A small drone camera has its lens standing out through a hole in the housing, and this piece fills the gap and guards the glass. Datum: the lens axis, z = 0 at the housing's front face, z forward, in mm.

- Housing: wall 1.2 thick, hole 9.4 across.
- Lens: M7 barrel, 7 across, reaching z = 3.2. Its glass bulges to z = 3.9 and sees 120°. Stray light must not reflect into it.
- A trim ring, 9.6 bore, 11.6 outside and 1.3 thick, goes round it and needs a seat.
- The camera tilts about an axis 11 behind the front face and 20.8 above the ground. At least 4 of ground clearance must remain at every angle.
- Load: a light touch from a finger or the ground.
- 60,000 a year, for outdoor use.

The hood should stand just past the glass and no further. At z = 4 it is 0.1 mm ahead of the bulge, so a flat surface touches plastic first. A longer hood would cut into the 120° view. Even this one should be checked for dark corners.

At that length its outer edge is 4.68 mm from the lens axis and 15 mm from the tilt axis, so it sweeps √(15² + 4.68²) = 15.7 mm. That leaves 5.1 mm above the ground.

It is moulded in black ABS, which reflects little and glues well to a housing of similar plastic. A 9.2 mm spigot centres it in the hole, and a 12 mm flange, 1.6 mm thick, covers the edge and gives the trim ring its seat. The front tube, 9.4 mm across, centres the ring. The bore starts 0.1 mm clear of the barrel and opens slightly toward the front, so the core draws out.

The part in CadQuery (millimetres):

```python
"""Lens hood."""

import cadquery as cq

WALL = 1.2


def spun(profile):
    """Revolves a profile of (radius, z) about z."""
    return cq.Workplane("XZ").polyline(profile).close().revolve(360, (0, 0, 0), (0, 1, 0))


result = spun([(3.6, -WALL), (4.6, -WALL), (4.6, 0), (6, 0), (5.96, 1.6), (4.7, 1.6), (4.68, 4), (3.75, 4)])
```
